The rotor of a tiller is driven by a chain inside a flat, oil-filled steel leg. Your piece is the rim that the leg's removable cover closes on; 300 a year.

Datum: the two sprocket axes, 354.8 mm apart. The leg's outline is a 90 mm radius about each, joined by straight sides, with a welded 5 mm wall whose height is cut to suit your rim. The chain reaches 61 mm from the line between the axes and comes within 6 mm of the cover.

The cover is a 10 mm plate of the same outline. Bearing flanges 146 mm across sit on its outside, centred on each axis. It holds one bearing of each shaft, bored in line with those in the back plate, so it must return to exactly the same place after a chain change. A blade strike can try to slide it with 14 kN. Nothing may stick out beyond the outline, which runs through soil.

The rim has to be wide enough for screws yet clear the chain. It runs from the outline in to 70 mm, a 20 mm band that leaves 9 mm beside the chain.

The screws have little choice of place. Between the bearing flanges at 73 mm and the outline at 90 mm, an M8 cap screw's 13 mm head just fits on an 80 mm line. Sixteen of them, at 10 kN each and 0.15 friction, resist 24 kN of sliding. Two 6 mm dowel holes bring the cover back to its bored position.

An M8 × 20 screw leaves 10 mm of thread below the cover, so the rim is 11 mm thick. The threads open into the oil and need sealant.

It is laser-cut from 12 mm S235 plate, without the dowel holes, and welded to the wall. That warps it, so its face is milled afterwards, down to 11 mm, and sealed with liquid sealant. The dowel holes are drilled and reamed through cover and rim together, with the cover screwed on the milled face, before the bearing holes are bored.

The part in OpenSCAD (millimetres):

```openscad
// Leg rim.

$fn = 96;

SIDES = [-1, 1];
LEG_LENGTH = 354.8;
LEG_R = 90;
LEG_RIM = 11;
LEG_BOLT_R = 80;
LEG_BOLTS = [
    for (k = [0:4], s = SIDES) [LEG_LENGTH * k / 4, LEG_BOLT_R * s],
    for (s = SIDES, a = [-45, 0, 45])
        polar(s * LEG_BOLT_R, a, [s < 0 ? 0 : LEG_LENGTH, 0])
];
LEG_DOWELS = [[LEG_LENGTH / 8, -LEG_BOLT_R], [LEG_LENGTH * 7 / 8, LEG_BOLT_R]];

function polar(radius, angle, centre = [0, 0]) =
    centre + radius * [cos(angle), sin(angle)];

module stadium(length, radius) {
    hull()
        for (x = [0, length])
            translate([x, 0])
                circle(r = radius, $fn = 360);
}

module discs(diameter, centres = [[0, 0]]) {
    for (p = centres)
        translate(p)
            circle(d = diameter);
}

linear_extrude(height = LEG_RIM)
    difference() {
        stadium(LEG_LENGTH, LEG_R);
        stadium(LEG_LENGTH, 2 * LEG_BOLT_R - LEG_R);
        discs(8, LEG_BOLTS);
        discs(6, LEG_DOWELS);
    }
```
